Under a solder wire feeder hangs a sprung collar that moves down when the wire's tube is blocked. A fixed stem carries collar and spring, and the 0.9 mm wire runs through it. Distances are from the lower face of the wire guide above.

- The guide has an M4 thread, 8 mm deep. The wire leaves a 1.8 mm hole 13.3 mm above the face.
- The collar slides on the stem with a 5.1 mm bore at its top and a 9 mm bore lower down, at rest from 8.5 to 15 mm below the face. It must not tilt. After 3.5 mm of travel the ledge above its 9 mm bore must meet the stem.
- The spring is 7 mm outside and 6 mm inside. Its lower end rests 12 mm below the face.
- The tube's fitting starts 17 mm below the face.
- A blocked wire can pull the collar against the stem with 15 N.
- It is fitted from below, through the collar, after collar and spring; the tube's fitting follows.
- 200 a year.

Since the stem goes in through the collar, its only access is from below, where the wire also leaves. A 3 mm hexagon socket is therefore broached round the wire's path, 2.5 mm deep, in a round hole 1 mm deeper for the chips.

The rest is turned from stainless 303, a smooth and hard surface for the collar to slide on. The 5 mm shank shoulders against the guide, and passes through the spring. The head is 8.9 mm across and 3 mm thick, from 12 to 15 mm below the face. It carries the spring, stops the collar, and guides it in its 9 mm bore. With shank and head both guiding, the collar stays straight.

The M4 end reaches 6 mm into the guide. Its top opens as a 60° funnel, 2.6 mm wide, to catch the wire after its free gap; the bore below is 1.8 mm. The thinnest loaded section, 3 mm outside, sees 15/4.5 = 3.3 MPa from the wire. Tightening loads it far more. A torque of 0.4 N m pulls with about 400/(0.2 × 4) = 500 N, which is 500/4.5 = 111 MPa, and about half of it twists the neck, with 200/4.6 = 43 MPa of shear. Together that is some 135 MPa, against a yield strength of at least 190. The stem therefore goes in with 0.4 N m and medium thread locker; the 2 N m of a solid M4 screw would overstretch it.

The part in build123d (millimetres):

```python
"""Jam stem. A hexagon key reaches its socket through the collar. z points up, and z = -41 is the lower face of the guide above."""

import math
from build123d import *

CUT = Mode.SUBTRACT
FUNNEL_SLOPE = math.tan(math.radians(30))  # of the 60 degree funnels that lead the solder wire


def outline(points, plane=Plane.XY):
    """A sketch through (x, y) corners; a third number rounds that corner."""
    with BuildSketch() as sketch:
        with BuildLine():
            Polyline(*[p[:2] for p in points], close=True)
        make_face()
        for p in points:
            if len(p) > 2:
                fillet(sketch.vertices().sort_by_distance((p[0], p[1], 0))[0], p[2])
    return plane * sketch.sketch


def hexagon(flats, plane=Plane.XY):
    with BuildSketch() as sketch:
        RegularPolygon(flats / 2, 6, major_radius=False)
    return plane * sketch.sketch


def at_z(z):
    return Plane.XY.offset(z)


def turned(profile, mode=Mode.ADD):
    """Revolves a profile of (diameter, z) about z."""
    revolve(outline([(p[0] / 2, *p[1:]) for p in profile], Plane.XZ), Axis.Z, mode=mode)


def funnel(mouth, bore, z, way=-1):
    """Two corners of a turned profile: the mouth of a funnel at z, and its throat that way from it."""
    return (mouth, z), (bore, z + way * (mouth - bore) / 2 / FUNNEL_SLOPE)


WIRE_BORE = 1.8
EXIT_Z = -41
STEM_FUNNEL = 2.6
STEM_KEY = (3, 2.5)
STEM_Z = (-56, -53)
COLLAR_BORE, COLLAR_PLAY = 9, 0.1  # the collar slides on the stem's head as well as on its shank

(low, top), (key, deep), head, c = STEM_Z, STEM_KEY, COLLAR_BORE - COLLAR_PLAY, 0.3
with BuildPart() as stem:
    turned([(WIRE_BORE, low + deep + 1), (key, low + deep + 1), (key, low), (head, low), (head, top - c), (head - 2 * c, top), (5, top), (5, EXIT_Z), (3, EXIT_Z), (3, EXIT_Z + 1.6),
            (4, EXIT_Z + 1.6), (4, EXIT_Z + 5.5), (3, EXIT_Z + 6), *funnel(STEM_FUNNEL, WIRE_BORE, EXIT_Z + 6)])
    extrude(hexagon(key, at_z(low)), deep, mode=CUT)

result = stem.part
```
